One end of a hollow gripper body has to be closed, and the exhaust let out through a silencer. The body's end face is 184 x 52 with 4 mm corners; its centre is the datum. Two vacuum chambers, at up to 0.7 bar below atmosphere, lie left and right of a 21 mm exhaust duct at the centre. A gasket, 0.8 thick when squeezed, lies in between. To let a carton go, air from a 5 bar supply is blown into the chambers through a 4 mm hole; it leaves by the suction cups and, through the ejector's 8 mm bore, by the exhaust.

The body has M4 threads 12 deep at x = ±27 and ±87, y = 21, and at x = 0 and ±87, y = -21. M4x16 screws are in stock, and their heads shouldn't stand out. The silencer has a G1/2 thread, 9 long. Cartons may brush past. We build 500 a year.

Vacuum pulls this cover on: 0.07 N/mm2 over the whole face is at most 670 N. Blow-off pushes it off. The ejector's bore alone is four times the area of the hole that the air comes in by, so 5 bar at the supply (6 absolute) leaves less than 1 bar above atmosphere in the chambers. Over the whole face that is at most 960 N, or some 140 N for each of the seven screws. That is little for an M4, and plastic is strong enough. I mill it from black acetal plate, which takes a clean thread and needs no coating. A mould wouldn't pay for one plain plate at 500 a year.

The thickness is 10 mm. That gives the silencer's G1/2 thread, tapped right through at the centre, about five turns. Counterbores 8 across and 4 deep sink the M4 heads flush and leave 6 mm under them, so an M4x16 reaches 9.2 mm into the body.

The outline follows the body's, and the outer edge is chamfered 1 mm for the cartons' sake.

The part in build123d (millimetres):

```python
"""End cap."""

from types import SimpleNamespace as Sizes
from build123d import *

LEAD = 0.5  # how far the cutters stand out of the face
G18, G12 = 9.73, 20.96  # G1/8 and G1/2, ISO 228
PITCH = {2: 0.4, 3: 0.5, 4: 0.7, 5: 0.8, 6: 1, 8: 1.25, G18: 0.907, 10: 1.5, 12: 1.75, G12: 1.814}
CLEAR = {2: 2.4, 3: 3.4, 4: 4.5, 5: 5.5, 6: 6.6, 8: 9, 10: 11, 12: 13.5}
ADAPTER_ROW = 27
BAR, BAR_CORNER = (320, 184, 52), 4
END_CAP = 10
END_GRIP = 6
END_BOLTS = (87, 21)
UP = (Align.CENTER, Align.CENTER, Align.MIN)
DOWN = (Align.CENTER, Align.CENTER, Align.MAX)


def plain(at, d, depth, through=True, sink=0, seat=None, ream=False):
    """Drilled holes; sink is a countersink's diameter, seat a counterbore's diameter and depth."""
    return Sizes(at=at, d=d, depth=depth, through=through, sink=sink, seat=seat, ream=ream, tap=0)


def tapped(at, d, depth, through=False, pitch=None, seat=None):
    pitch = pitch or PITCH[d]
    holes = plain(at, round((d - pitch) * 20) / 20, depth if through else depth + 2 * pitch, through, seat=seat)
    holes.tap, holes.tap_depth, holes.pitch = d, depth, pitch
    return holes


def drill(*patterns):
    for h in patterns:
        steps = [h.seat] * bool(h.seat) + [(h.tap, h.tap_depth) for _ in range(bool(h.tap))]
        if not (h.tap and h.through):
            steps.append((h.d, h.depth))
        with BuildPart(mode=Mode.PRIVATE) as cutter:
            for d, depth in steps:
                with Locations((0, 0, -depth)):
                    Cylinder(d / 2, depth + LEAD, align=UP)
            if h.sink:
                with Locations((0, 0, LEAD)):
                    Cone(0, h.sink / 2 + LEAD, h.sink / 2 + LEAD, align=DOWN)
        with Locations(*h.at):
            add(cutter.part, mode=Mode.SUBTRACT)


def end_bolts(z):
    """Over the threads in the body's end face, four above and three below; z is the face that the screws enter."""
    x, y = END_BOLTS
    return [Pos(u, y, z) for u in (-x, -ADAPTER_ROW, ADAPTER_ROW, x)] + [Pos(u, -y, z) for u in (x, 0, -x)]


def end_holes(thickness):
    return plain(end_bolts(thickness), CLEAR[4], thickness, seat=(8, thickness - END_GRIP))


def end_plate(thickness):
    with BuildSketch() as outline:
        RectangleRounded(*BAR[1:], BAR_CORNER)
    extrude(outline.sketch, thickness)
    chamfer(edges().group_by(Axis.Z)[-1], 1)
    drill(end_holes(thickness))


def exhaust_port():
    return tapped([Pos(0, 0, END_CAP)], G12, END_CAP, through=True)


with BuildPart() as part:
    end_plate(END_CAP)
    drill(exhaust_port())

result = part.part
```
